A serving robot's head hangs over its top tray and holds a touch screen, computer and lights. This is its lower shell. Datum: the robot's axis and the floor; x counts rearward.

- It continues the front upright at height 1,050: an arc of radius 248 mm in front, flat at x -210.5 toward the trays. Two posts rise inside to 1,218.
- A bracket carries it by 3.9 mm tapping screws from above, seated at x -198, y ±61, height 1,218 and at x -4, y ±160, height 1,306.
- A lid closes it: flat at 1,381, falling forward at 39 degrees from x -46. Two of its screws enter at x 125, y ±40, height 1,378.
- Light bars, 86 x 11 mm, show below at x -75, y ±160; a 22 mm push button at x 74.
- Top tray surface: 1,050. Leave 150 mm above it from x -150 rearward.
- A hand presses the lid at x 96 with 100 N.
- 2,000 a year.

Everything inside comes in from above, so I make one deep bowl, open at the top. It is ABS, 3 mm thick, with 0.7 degrees of draft on its sides, and it draws straight up.

In plan it is an egg about 400 mm long and wide, built of four arcs a side, the first being the upright's own. The underside rises rearward at 24.7 degrees, which leaves 174 mm over the tray at x -150 and more behind. A 90 mm radius leads it down into the upright.

The hand's 100 N acts behind the rear seats. By levers those carry 100 x 294 / 194 = 152 N, or 76 N a screw, so their bosses are 7.6 mm across, and a rib ties each to the side wall.

The slots for the light bars are cut upright, along the draw, though the wall slopes. The button's hole must be square to the slope, so it is drilled afterwards. A shallow groove runs round the underside, in plan 22 to 24 mm in from the edge.

CAD program (CadQuery, mm):

```python
"""Canopy shell."""

import math
import cadquery as cq

WALL = 3
BOSS_D = 6.4
PILOT_D = 2.3
INNER_X = 210.5  # the faces toward the trays
SPINE_R = 248
SPINE_TOP = 1050
SPINE_EDGE = 4
HEAD_DRAFT, HEAD_TOP = 0.7, 1381
SHOULDER_R, SHOULDER_ANGLE, FLANK_R, TIP_R = 110, 39, 276, 136  # its plan: four arcs a side, the first is the spine's
UNDER_Z, UNDER_SLOPE, THROAT_R = 1293, 24.7, 90  # the underside, on the robot's axis
BROW_X, BROW_SLOPE, BROW_R = -46, 39, 200  # where the top breaks to the front
PANEL_INSET, PANEL_FROM_X = 20, -140
BUTTON_X = 74
BUTTON_HOLE = 22.5
CANOPY_LIGHT_X, CANOPY_LIGHT_Y, CANOPY_LIGHT_L, CANOPY_LIGHT_W = -75, 160, 86, 11
SPINE_POST_TOP = 1218
SHELF_Z = 1306
THROAT_BOSS, ARM_BOSS = (-198, 61), (-4, 160)  # the shell hangs on these, by 3.9 tapping screws
HEAD_BOSSES = [(x, s * y, z) for (x, y), z in ((THROAT_BOSS, SPINE_POST_TOP), (ARM_BOSS, SHELF_Z)) for s in (-1, 1)]
LID_TIP = [(125, -40), (125, 40)]
LID_TIP_Z = HEAD_TOP - 3
FAR = 700


def tan(degrees):
    return math.tan(math.radians(degrees))


def sin(degrees):
    return math.sin(math.radians(degrees))


def cos(degrees):
    return math.cos(math.radians(degrees))


def peg(point, d, length, draft):
    """A boss or a core pin, pointing down; with draft it grows along its way."""
    cone = cq.Solid.makeCone(d / 2, d / 2 + length * tan(draft), length, cq.Vector(*point), cq.Vector(0, 0, -1))
    return cq.Workplane(obj=cone)


def across(points, radius):
    """A side view (x, z) drawn out across the whole robot, its second corner rounded."""
    x, z = points[1]
    return (
        cq.Workplane("XZ", origin=(0, FAR, 0))
        .polyline(points)
        .close()
        .extrude(2 * FAR)
        .edges(cq.selectors.NearestToPointSelector((x, 0, z)))
        .fillet(radius)
    )


def egg(inset, z):
    """The canopy's plan: the spine's arc, a shoulder, a flank and the tip."""
    shoulder_x = -cos(SHOULDER_ANGLE) * (SPINE_R - SHOULDER_R)
    shoulder_y = sin(SHOULDER_ANGLE) * (SPINE_R - SHOULDER_R)
    flank_x, flank_y = shoulder_x, shoulder_y - (FLANK_R - SHOULDER_R)
    tip_x = flank_x + math.sqrt((FLANK_R - TIP_R) ** 2 - flank_y**2)
    turn = math.degrees(math.atan2(-flank_y, tip_x - flank_x))
    arcs = [  # centre, radius, from and to angle
        (0, 0, SPINE_R, 180 - SHOULDER_ANGLE, 180 + SHOULDER_ANGLE),
        (shoulder_x, -shoulder_y, SHOULDER_R, 180 + SHOULDER_ANGLE, 270),
        (flank_x, -flank_y, FLANK_R, 270, 360 - turn),
        (tip_x, 0, TIP_R, -turn, turn),
        (flank_x, flank_y, FLANK_R, turn, 90),
        (shoulder_x, shoulder_y, SHOULDER_R, 90, 180 - SHOULDER_ANGLE),
    ]
    r = SPINE_R - inset
    plan = cq.Workplane(origin=(0, 0, z)).moveTo(-r * cos(SHOULDER_ANGLE), r * sin(SHOULDER_ANGLE))
    for x, y, radius, start, end in arcs:
        r = radius - inset
        middle = (start + end) / 2
        plan = plan.threePointArc((x + r * cos(middle), y + r * sin(middle)), (x + r * cos(end), y + r * sin(end)))
    return plan.close()


def egg_cone(inset=0.0, draft=HEAD_DRAFT, at=SPINE_TOP):
    """The plan drawn upward; it has its inset at the height at."""
    z0, z1 = SPINE_TOP - 20, HEAD_TOP + 40
    return egg(inset + (at - z0) * tan(draft), z0).extrude(z1 - z0, taper=-draft)


def under_z(x, inset=0.0):
    return UNDER_Z + x * tan(UNDER_SLOPE) + inset / cos(UNDER_SLOPE)


def under_place(x, y):
    """On the canopy's underside, z into the canopy."""
    return cq.Plane((x, y, under_z(x)), (cos(UNDER_SLOPE), 0, sin(UNDER_SLOPE)), (-sin(UNDER_SLOPE), 0, cos(UNDER_SLOPE)))


def above_underside(inset=0.0):
    z0 = SPINE_TOP - 30
    x0 = -INNER_X - inset - 30 * tan(HEAD_DRAFT)
    x1 = (x0 + (under_z(0, inset) - z0) * tan(HEAD_DRAFT)) / (1 - tan(HEAD_DRAFT) * tan(UNDER_SLOPE))
    return across([(x0, z0), (x1, under_z(x1, inset)), (400, under_z(400, inset)), (-400, under_z(400, inset)), (-400, z0)], THROAT_R + inset)


def brow_z(x):
    return HEAD_TOP + (x - BROW_X) * tan(BROW_SLOPE)


def below_top():
    return across([(-400, brow_z(-400)), (BROW_X, HEAD_TOP), (400, HEAD_TOP), (400, 900), (-400, 900)], BROW_R)


def head_body(inset=0.0):
    return (
        egg_cone(inset)
        .intersect(above_underside(inset))
        .faces("not(%CONE or <Z or >Z)")
        .edges()
        .filter(lambda e: abs(e.Center().y) > 1 or e.Center().x > 0)
        .fillet(SPINE_EDGE - inset)
    )


def canopy_light_slots():
    ends = CANOPY_LIGHT_L * cos(UNDER_SLOPE) + 2.4
    return (
        cq.Workplane(origin=(CANOPY_LIGHT_X - WALL / 2 * sin(UNDER_SLOPE), 0, SPINE_TOP))
        .pushPoints([(0, -CANOPY_LIGHT_Y), (0, CANOPY_LIGHT_Y)])
        .rect(ends, CANOPY_LIGHT_W + 0.5)
        .extrude(300)
        .edges("|Z")
        .fillet(4)
    )


part = (
    head_body()
    .cut(head_body(WALL))
    .intersect(below_top())
    .cut(cq.Workplane().rect(2 * FAR, 2 * FAR).extrude(SPINE_TOP))
)

seam = (
    egg_cone(PANEL_INSET, 0)
    .cut(egg_cone(PANEL_INSET + 1.4, 0))
    .cut(above_underside(0.7))
    .intersect(cq.Workplane(origin=(PANEL_FROM_X, -FAR, 0)).box(FAR - PANEL_FROM_X, 2 * FAR, 2 * FAR, centered=False))
)
part = part.cut(seam)

# a rib ties each arm's boss to the side wall
x, y = ARM_BOSS
rib = (
    cq.Workplane("XZ", origin=(0, y + 30, 0))
    .polyline([(x - 0.8, SHELF_Z - 1), (x + 0.8, SHELF_Z - 1), (x + 1, SHELF_Z - 19), (x - 1, SHELF_Z - 19)])
    .close()
    .extrude(30)
)
part = part.union(rib.union(rib.mirror("XZ")).intersect(head_body(1)))

for spots, d, hole in (
    (HEAD_BOSSES, 7.6, 3.3),
    ([(x, y, LID_TIP_Z) for x, y in LID_TIP], BOSS_D - 0.4, PILOT_D + 0.1),
):
    for top in spots:
        part = part.union(peg(top, d, 50, 0.5).intersect(above_underside(1)))
    for top in spots:
        part = part.cut(peg(top, hole, 50, -0.5).intersect(above_underside(WALL - 0.3)))

part = part.cut(canopy_light_slots())
part = part.cut(cq.Workplane(under_place(BUTTON_X, 0)).workplane(offset=-2).circle(BUTTON_HOLE / 2).extrude(WALL + 4))

result = part
```
